- A mower's loose shell rests on sprung posts. This part joins the top of a coil spring to a rubber socket in the shell.
- Datum: the spring's upper end is z = 0, on the post's axis; mm.
- Spring: 21 outside, 3 wire, so 15 inside, hanging below z = 0. It is turned onto the part and must not pull off.
- Socket: takes a 12 mm ball centred at z = 30. Its mouth reaches down to z = 24, and its narrowest bore is 10.4.
- Motion: the post leans up to 12 degrees in any direction while the shell stays level.
- Loads: 10 N sideways at the ball in a bump; 40 N upward when someone picks the mower up by its shell.
- Outdoors, damp, with grass dust.
- Two per mower: 120,000 a year.

A ball that turns in rubber and a spigot that grips a spring call for a smooth material that hardly swells when damp: acetal, injection moulded.

The spigot is 15.24 mm across and 7 mm long, so it spreads the 15 mm spring slightly. Two lugs stand 0.55 mm proud between the turns and take the 40 N pull. A 22 mm flange sits on the spring's end.

The shaft narrows to a 6.8 mm neck under the ball, which clears the 10.4 mm bore when the post leans. With 10 N at the ball, 9 mm above the neck's foot, the stress is 90 / 30 = 3 MPa.

The mould parts along the axis, because ball, neck and flange would lock in one that opens lengthwise. The lugs lie on the parting plane and need no slides of their own. One slide draws a tapering core out of the foot; it reaches into the ball, whose wall is still up to 4.7 mm thick.

CAD program (CadQuery, mm):

```python
"""Ball post, upright. The spring's upper end, the brief's z = 0, lies at z = 42 (POST_CAP) here."""

import cadquery as cq

POST_H = 72
BALL_D = 12
POST_SPRING_Z, POST_SPRING_L, POST_SPRING_D, POST_WIRE = 3, 39, 21, 3
POST_LUGS = [(0, 5.05), (180, 3.25)]  # angle, and height on the spring, of the lugs that lie between its turns


def turned(profile):
    """The closed (radius, height) profile revolved about the upright axis."""
    return cq.Workplane("XZ").polyline(profile).close().revolve(360, (0, 0, 0), (0, 1, 0))


SPIGOT_D = POST_SPRING_D - 2 * POST_WIRE + 0.24  # the spring is screwed onto it
POST_CAP = POST_SPRING_Z + POST_SPRING_L


def spigot_lugs():
    """Two short threads on the spigot at the spring's upper end."""
    r = SPIGOT_D / 2
    return [
        cq.Workplane("YZ", origin=(r - 0.5, 0, POST_CAP - z))
        .rect(4 + 2 * 0.2, 2 + 2 * 0.2)
        .workplane(offset=0.5 + 0.55)
        .rect(4 - 2 * 0.55, 2 - 2 * 0.55)
        .loft(ruled=True)
        .rotate((0, 0, 0), (0, 0, 1), angle)
        for angle, z in POST_LUGS
    ]


def post_core():
    return turned([(0, POST_CAP - 7), (4.6, POST_CAP - 7), (3, POST_H - 15), (1.5, POST_H - 12), (1.3, POST_H + 2), (0, POST_H + 2)])


post = turned([
    (0, POST_CAP - 7),
    (SPIGOT_D / 2, POST_CAP - 7),
    (SPIGOT_D / 2, POST_CAP),
    (11, POST_CAP),
    (11, POST_CAP + 2.6),
    (6.5, POST_CAP + 3),
    (5.6, POST_H - 13),
    (3.4, POST_H - 9),
    (3.4, POST_H),
    (0, POST_H),
])
post = post.union(cq.Workplane(origin=(0, 0, POST_H)).sphere(BALL_D / 2))
for lug in spigot_lugs():
    post = post.union(lug)
post = post.cut(post_core())

result = post
```
